- A hinged cover on a switchboard's steel front. It hides the earthing spindle until a finger pulls it open.
- Datum: middle of the hinge axis, 4 mm before the front; x right, z up.
- To cover: a 30 mm hole at (15, 272), and a slot at x -12 from z 319 to 357.
- Hinge block: 76 wide, 8 thick, from z -4 to 31, with a 3 mm pin 85 long.
- To carry: a steel hook that leaves through the slot at z 341. Its root is 3 thick, 22 high and 21 deep. Also a magnet 10 x 3 at (24, 341), touching the steel. Both are glued in.
- Pull on the locked flap: taken as 100 N.
- Open, it should hang down against a door whose face is 6 mm behind the axis, without straining the pin.
- Room: x -49 to 43, up to z 371.
- Damp room; it must not feed a fire. 500 a year.

The flap needs a thin plate, a deep grip and seats for hook and magnet. Moulding gives these in one piece. For 500 a year the tool must stay simple: two plates that part on the hinge axis, no slides, and the 3.2 mm pin holes drilled afterwards. PC-ABS V0 is tough and self-extinguishing.

The plate is 4 mm thick and 84 wide. Ribs along both sides bring the edges to 8 mm, stiffen the length and hold the pin. Between them the foot is cut out for the hinge block, with 0.3 mm at each side. The top, at z 358, just covers the slot.

The grip is 34 x 28 mm and stands 21 mm out. It is cored from behind, with a front about 3 mm thick, and its middle slot takes the hook's root 22 mm deep, so the pull passes from the grip to the steel through the glue round the root. On the root's two sides, 2 x 21 x 22 = 924 mm², 100 N makes 0.11 N/mm², which an epoxy bears many times over.

The foot is rounded to 4 mm about the pin, so it turns without catching. The flap folds down through 177°, until the grip rests on the door; nothing then levers on the pin. Most walls have 1° of draft.

CAD program (build123d, mm):

```python
"""Flap. It covers the earthing spindle. The origin is the middle of its pin, on the mould's parting. Here y is up and z points out of the front, where the brief has z up. It folds right down, so that nothing levers on the pin."""

from math import copysign
from build123d import *

LEFT, RIGHT, FRONT, BACK, DOWN, UP = (-1, 0, 0), (1, 0, 0), (0, -1, 0), (0, 1, 0), (0, 0, -1), (0, 0, 1)
TURNS = {LEFT: (0, -90, 0), RIGHT: (0, 90, 0), FRONT: (90, 0, 0), BACK: (-90, 0, 0), DOWN: (180, 0, 0), UP: (0, 0, 0)}
CUT = Mode.SUBTRACT


def facing(way, x, y, z):
    """A place whose z axis points that way."""
    return Pos(x, y, z) * Rot(*TURNS[way])


MEDIUM = 3.04
FLAP_HOLE = 3.2
DRAFT = 1
RIB_R = 0.5
FLAP_W = 84
FLAP_TOP = 1630
FLAP_T = 8
FLAP_PIVOT = 1272
BLOCK_W = 76
BLOCK_H = 35
GRIP_X, GRIP_Z, GRIP_CORE, MAGNET_X = -12, 1613, 22, 24


def front(y):
    """The sketch plane square to y, at that y. Its normal points to -y, here down toward the foot."""
    return Plane.XZ.offset(-y)


def pad(plane, u0, u1, v0, v1, radius, amount, mode=Mode.ADD, draft=0):
    """A rectangle with round corners, extruded."""
    with BuildSketch(plane) as outline:
        with Locations(((u0 + u1) / 2, (v0 + v1) / 2)):
            RectangleRounded(u1 - u0, v1 - v0, radius)
    extrude(outline.sketch, abs(amount), dir=plane.z_dir * copysign(1, amount), taper=draft, mode=mode)


def discs(plane, spots, diameter, amount, mode=Mode.ADD):
    with BuildSketch(plane) as outline:
        with Locations(*spots):
            Circle(diameter / 2)
    extrude(outline.sketch, amount, dir=plane.z_dir, mode=mode)


def holes(places, diameter, reach=8):
    """Holes along each place's z axis, so far to both sides of it."""
    with Locations(*places):
        Cylinder(diameter / 2, 2 * reach, mode=CUT)


drilled = True

half, rib, top, grip = FLAP_T / 2, (FLAP_W - BLOCK_W) / 2 - 0.3, FLAP_TOP - FLAP_PIVOT, GRIP_Z - FLAP_PIVOT
back = Plane.XY.offset(-half)
with BuildPart() as flap:
    with BuildSketch() as ribs:
        with Locations((0, (top - half) / 2)), GridLocations(FLAP_W - rib, 0, 2, 1):
            Rectangle(rib, top + half)
    extrude(ribs.sketch, half, taper=DRAFT)
    with BuildSketch(Plane.XY.reverse()) as plate:
        with Locations((0, (half - top) / 2)):
            Rectangle(FLAP_W, top + half)
        Rectangle(FLAP_W - 2 * rib, 2 * (BLOCK_H - half + 1), mode=CUT)
    extrude(plate.sketch, half, taper=DRAFT)
    with BuildSketch(front(top - 1)) as roots:
        Rectangle(FLAP_W - rib, RIB_R, align=(Align.CENTER, Align.MIN))
        RectangleRounded(FLAP_W - 2 * rib + 0.1, FLAP_T, RIB_R, align=(Align.CENTER, Align.MIN), mode=CUT)
    extrude(roots.sketch, top - BLOCK_H, dir=FRONT)
    with BuildSketch(Plane.YZ) as heel:
        Rectangle(FLAP_T, 2 * FLAP_T, align=(Align.MAX, Align.CENTER))
        Circle(half, mode=CUT)
    extrude(heel.sketch, FLAP_W, both=True, mode=CUT)
    pad(Plane.XY, GRIP_X - 17, GRIP_X + 17, grip - 14, grip + 14, 2, 21, draft=DRAFT)
    fillet(flap.edges(Select.LAST).filter_by_position(Axis.Z, -0.1, 0.1).filter_by_position(Axis.X, GRIP_X - 18, GRIP_X + 18), RIB_R)
    for x in (GRIP_X - 9, GRIP_X + 9):  # cored out from behind
        pad(back, x - 5, x + 5, grip - 11.5, grip + 11.5, 1, GRIP_CORE, CUT, DRAFT)
    pad(back, GRIP_X - MEDIUM / 2 - 0.3, GRIP_X + MEDIUM / 2 + 0.3, grip - 11.3, grip + 11.3, 0.2, GRIP_CORE, CUT, 0.6)
    discs(back, [(MAGNET_X, grip)], 10.1, 3, CUT)
    if drilled:
        holes([facing(RIGHT, 0, 0, 0)], FLAP_HOLE, FLAP_W)

result = flap.part
```
